Dust must not enter a control pan through the hatch in the deck above it. This seal lies between the flat painted deck and a stiff steel lid, 410 x 330 mm. The hatch is 340 x 260 mm with 10 mm corner radii, and its centre is the datum. Eight M6 screws clamp the lid at x = ±193 and y = ±153 mm: four at the corners of that rectangle and four at the middles of its sides. The lid is opened for service and closed again, at 5 to 40 °C. Lid and screw heads add 8 mm, and with the seal they must stay under 25 mm. One per product, 20 a year.

A flat ring from sheet suits 20 a year, since a moulded profile would need a tool and a groove. Soft closed-cell EPDM sponge recovers after the lid has been opened, and laser cutting makes the outline and the holes together.

The ring follows the lid's 410 x 330 mm edge and the hatch's opening, so it is 35 mm wide all round. The screws pass 23 mm outside the opening, which leaves an unbroken band of almost 20 mm inside their 6.6 mm holes. Dust that creeps along a screw still meets rubber.

It is 2 mm thick. Clamped to 1.7 mm it is squeezed by 15%, enough to follow paint and slight waves in the deck without pushing the lid up between screws. That holds for sponge only: at about 0.04 MPa the ring's 46 600 mm² push back with 1.9 kN, and the 4.8 mm lid bows by about 0.1 mm. Solid EPDM of 60 Shore A would need at least 25 kN and lift the lid between screws, so the order must say sponge. Nothing but the screws sets the 1.7 mm: with the lid lying on the seal, each is turned 0.3 of a turn (1 mm pitch) after its head touches the lid, and medium thread-locker, put on afresh at each closing, keeps it there.

CAD program (CadQuery, mm):

```python
"""Lid gasket."""

import cadquery as cq

CLEAR = {4: 4.5, 5: 5.5, 6: 6.6, 8: 9, 10: 11, 12: 13.5, 16: 16.5}  # clearance holes
LID_R = 5
HATCH = (340, 260)
HATCH_R = 10
HATCH_LID = (410, 330)
HATCH_SCREWS = (386, 306)
GASKET_T = 2
HATCH_HOLES = [(a * HATCH_SCREWS[0] / 2, b * HATCH_SCREWS[1] / 2) for a in (-1, 0, 1) for b in (-1, 0, 1) if a or b]

opening = (
    cq.Workplane("XY")
    .rect(*HATCH)
    .extrude(GASKET_T)
    .edges("|Z")
    .fillet(HATCH_R)
)

result = (
    cq.Workplane("XY")
    .rect(*HATCH_LID)
    .extrude(GASKET_T)
    .edges("|Z")
    .fillet(LID_R)
    .cut(opening)
    .cut(cq.Workplane("XY").pushPoints(HATCH_HOLES).circle(CLEAR[6] / 2).extrude(GASKET_T))
)
```
